- One of the gripping blocks without a magnet on a crawler's track chain; magnet blocks of the same height, 20 mm, alternate with it.
- Runs on steel floors under fuel oil, water and grit.
- Datum: middle of the block's back, which lies on the chain's lugs.
- Lugs: four M4 threads at 9.5 along and 28.8 across from the middle.
- A steel carrier 32 x 72 x 3, with a 20 x 40 window and 4.5 holes over those threads, must be bonded in flush with the back.
- Blocks follow each other every 38.1 mm along the track.
- Load: about 30 N on a flat floor, up to 390 N when one track rides up on a weld seam.
- A worn block is changed on site with a hex key.
- 1,360 a year.

Fuel oil rules out natural rubber, so the block is NBR. At 1,360 a year a simple two-plate mould pays, and the rubber is vulcanised straight onto the carrier. It also fills the carrier's window, so the bond has edges to hold as well as a face.

The block is 35 long, which leaves 3.1 mm to the next one, and 76 wide, so rubber wraps the carrier all round. Even if a seam bears on only a tenth of that area, 390 N gives 1.5 MPa, so wear matters more here than strength.

Four 8.5 mm wells let M4 socket heads down onto the steel. The heads end 13 mm below the tread, so they stay off the floor as it wears.

Crossed grooves, 1.4 wide and 1.5 deep at 45 degrees, give edges both along and across the track and let the oil film escape. The mould parts at the back, so the tread side comes out clean.

The part in CadQuery (millimetres):

```python
"""Tread block."""

import cadquery as cq

TRACK_CHAIN = dict(pitch=19.05, roller=12.07, inside=11.68, over=15.62, pin=5.72, pin_l=42.16, high=16.13, waist=12.9, rows=(-9.73, 9.73), plate=1.8)
BLOCK_L, BLOCK_W, BLOCK_H, BLOCK_BORE = 35, 76, 20, 8.5
BLOCK_HOLES = [(i * TRACK_CHAIN["pitch"] / 2, j * 28.8) for i in (-1, 1) for j in (-1, 1)]
CARRIER_L, CARRIER_W, CARRIER_T, CARRIER_WINDOW = 32, 72, 3, (20, 40)
GROOVE_W, GROOVE_DEPTH, GROOVE_STEP = 1.4, 1.5, 8.2


def carrier_outline():
    return cq.Workplane("XY").rect(CARRIER_L, CARRIER_W).extrude(CARRIER_T).edges("|Z").fillet(2)


def carrier_window():
    return cq.Workplane("XY").rect(*CARRIER_WINDOW).extrude(CARRIER_T)


def rubber_block(recess):
    """The rubber body, with the wells for the screws and the recess in its back for the carrier."""
    block = (
        cq.Workplane("XY")
        .rect(BLOCK_L, BLOCK_W)
        .extrude(BLOCK_H)
        .edges("|Z")
        .fillet(1.5)
        .faces(">Z")
        .edges()
        .chamfer(0.8)
    )
    wells = cq.Workplane("XY").pushPoints(BLOCK_HOLES).circle(BLOCK_BORE / 2).extrude(BLOCK_H)
    return block.cut(recess).cut(wells)


def make_tread_block():
    block = rubber_block(carrier_outline().cut(carrier_window()))
    for angle in (45, -45):
        grooves = (
            cq.Workplane("XY", origin=(0, 0, BLOCK_H))
            .transformed(rotate=(0, 0, angle))
            .rarray(GROOVE_STEP, 1, 9, 1)
            .rect(GROOVE_W, 2 * BLOCK_W)
            .extrude(-GROOVE_DEPTH)
        )
        block = block.cut(grooves)
    return block


result = make_tread_block()
```
